The hollow column of our manipulator needs a top closure that also stops the lift carriage if it overruns upward.

Use the column's centre line and top face as datum. The column is a 300 mm square tube with 8 mm wall and 16 mm outer corners. The carriage runs on its front face, 150 mm from the centre line. A buffer post hangs below the closure, 174 mm forward and 30 mm to the right, and is held by one M8 screw from above. It can push up with 7 kN.

A bellows, 304 mm wide, ends against the underside. Its stiff end frame covers the strip from 198 to 227 mm forward. A lip 12 mm high turns up in front of that, with M5 screws at 0 and ±100 mm, 6 mm above the column's top. Sixty a year, indoors, dusty.

One flat plate does all three jobs: it closes the tube, holds the buffer post and takes the bellows' lip. It is 300 mm wide and runs from the column's back to 227 mm forward, 377 mm in all. The back corners follow the tube's 16 mm radius.

The thickness is 12 mm, which matches the lip and puts its M5 threads in the middle of the front edge. The buffer's push acts 24 mm in front of the column: 7,000 x 24 = 168,000 N mm. If only a 100 mm strip carries it, the stress is 168,000 / (100 x 12² / 6) = 70 MPa, well inside S235, which also welds to the column.

The outline is laser-cut. Two 6.6 mm holes at 212 mm forward hold the plate down while its edges are chamfered; the bellows' end frame covers them afterwards. A 9 mm hole takes the post's screw.

CAD program (FreeCAD, mm):

```python
"""Column cap."""

import FreeCAD as App
import Part
from FreeCAD import Vector


def grid(xs, ys):
    return [(x, y) for x in xs for y in ys]


def both(half, middle=0):
    return middle - half, middle + half


PITCH = {4: 0.7, 5: 0.8, 6: 1.0, 8: 1.25, 10: 1.5, 12: 1.75, 16: 2.0}
TAP_DRILL = {4: 3.3, 5: 4.2, 6: 5.0, 8: 6.8, 10: 8.5, 12: 10.2, 16: 14.0}
CLEAR = {4: 4.5, 5: 5.5, 6: 6.6, 8: 9.0, 10: 11.0, 12: 13.5, 16: 18.0}
THREAD_DEPTH = {5: 14, 6: 15, 8: 18}
COLUMN_W = 300
COLUMN_R = 16
CAP_T = 12
FACE_X = COLUMN_W / 2
CAP_CLAMPS = grid([FACE_X + 62], both(70))  # hold the cap down for chamfering; the bellows' end frame closes them
PAD_T = 12
BLOCK_H = 45
CARRIAGE_T = 20
CARRIAGE_BACK = PAD_T + BLOCK_H
CARRIAGE_FRONT = CARRIAGE_BACK + CARRIAGE_T
BUFFER_OUT = 24
BUFFER_Y = -30
LIP_H, LIP_SCREW_Y = 12, (-100, 0, 100)


def holes(d, depth, at, way=Vector(0, 0, 1)):
    return [Part.makeCylinder(d / 2, depth, point, way) for point in at]


def tapped(size, at, way):
    """Blind threads, drilled three pitches deeper."""
    depth = THREAD_DEPTH[size]
    ends = [point + way * depth for point in at]
    return holes(size, depth, at, way) + holes(TAP_DRILL[size], 3 * PITCH[size], ends, way)


def upright_edges(shape):
    return [e for e in shape.Edges if abs(e.BoundBox.ZLength - CAP_T) < 0.01]


cap = Part.makeBox(COLUMN_W + CARRIAGE_FRONT, COLUMN_W, CAP_T, Vector(-FACE_X, -COLUMN_W / 2, 0))
cap = cap.makeFillet(COLUMN_R, [e for e in upright_edges(cap) if e.CenterOfMass.x < 0])
cap = cap.makeFillet(3, [e for e in upright_edges(cap) if e.CenterOfMass.x > FACE_X])

cutters = holes(CLEAR[8], CAP_T, [Vector(FACE_X + BUFFER_OUT, BUFFER_Y, 0)])
cutters += holes(CLEAR[6], CAP_T, [Vector(x, y, 0) for x, y in CAP_CLAMPS])
lip_screws = [Vector(FACE_X + CARRIAGE_FRONT, y, LIP_H / 2) for y in LIP_SCREW_Y]
cutters += tapped(5, lip_screws, Vector(-1, 0, 0))

result = cap.cut(cutters)
Part.show(result)
```
